To put two AAA cells in series, the front end of a battery drawer needs a link between the plus button of one (3.7 mm across) and the flat end of the other. The cells lie side by side with their axes 11 mm apart and 3 mm below the top of a plastic wall, which is 24 mm wide and 1.5 mm thick with two ribs 0.2 mm proud on each face. The ribs stand 8 mm to each side of the wall's middle, and their square tops lie 4.3 mm below its top. Between wall and cells there is 0.3 mm of room. Springs at the far end press each cell forward with about 2 N; the link carries 0.8 A, has to stay on when the cells are out, and goes on by hand without tools. The product sells 3,000 a year.

The far ends are already sprung, so this link can be rigid and flat, which suits the 0.3 mm gap. It is a strip of phosphor bronze 0.3 mm thick, cut by laser, bent into a U and nickel-plated against tarnish.

At 18 mm wide it reaches 9 mm to each side of the middle, past both axes at 5.5 mm, and covers the whole button. The leg on the cells' side is 6.5 mm long and ends 3.5 mm below the axes. The 5.5 mm leg outside only holds.

The throat is 1.55 mm. It passes over the 1.5 mm wall, but the ribs measure 1.9 mm across and spread it, so the clip, once on, stays put without cells. The ribs' square tops stop the legs' square ends, though, as they stand 0.2 mm in their way, so the link doesn't yet go on by a push, and the 0.3 mm gap leaves no room to flare the inner leg. The drawer's designer is therefore asked for a ramp above each rib's top, rising from the wall to 0.2 mm over a height of 0.6 mm, to spread the legs. They come down close to the wall, meet the ramps at their feet and end 1.2 and 2.2 mm below the ribs' tops. Each leg is then spread by 0.175 mm, 4.3 mm from its bend. Even if the bends didn't give, that would take 3 × 110,000 × 0.0405 × 0.175 / 4.3³ = 29.4 N, and at a friction of 0.3 on both legs the push would be 2 × 0.3 × 29.4 = 17.6 N, which a thumb can give. The cells press the inner leg against the wall, which takes the 4 N. Inside radii of 0.6 mm, twice the thickness, keep the bends from cracking.

The model, in OpenSCAD:

```openscad
// Bridge contact, lying on its outer leg: x points up the wall, whose top is at x = 5.5, and z points toward the cells.

$fn = 96;

strip_t = 0.3;
strip_r = 0.6;
legs = [5.5, 0.35, 6.5];
bends = [90, 90];
width = 18;

eps = 0.01;

// A point of the bend: y across the strip, a around the hinge, run along the strip.
function bend_point(hinge, y, a, run = 0) = [
    (hinge - y) * sin(a) + run * cos(a),
    hinge - (hinge - y) * cos(a) + run * sin(a)
];

// The curved piece between two legs, with ends that overlap them by eps.
module bend_profile(bend, hinge) {
    steps = ceil($fn * abs(bend) / 360);
    polygon([
        bend_point(hinge, 0, 0, -eps),
        for (i = [0 : steps]) bend_point(hinge, 0, bend * i / steps),
        bend_point(hinge, 0, bend, eps),
        bend_point(hinge, strip_t, bend, eps),
        for (i = [steps : -1 : 0]) bend_point(hinge, strip_t, bend * i / steps),
        bend_point(hinge, strip_t, 0, -eps)
    ]);
}

module strip_profile(legs, bends, i = 0) {
    square([legs[i], strip_t]);
    if (i < len(bends)) {
        hinge = bends[i] > 0 ? strip_t + strip_r : -strip_r;
        translate([legs[i], 0]) {
            bend_profile(bends[i], hinge);
            translate([0, hinge])
                rotate(bends[i])
                    translate([0, -hinge])
                        strip_profile(legs, bends, i + 1);
        }
    }
}

// A contact strip: the first leg lies along x, and positive bends fold up.
module strip(legs, bends, width) {
    rotate([90, 0, 0])
        linear_extrude(height = width, center = true)
            strip_profile(legs, bends);
}

strip(legs, bends, width);
```
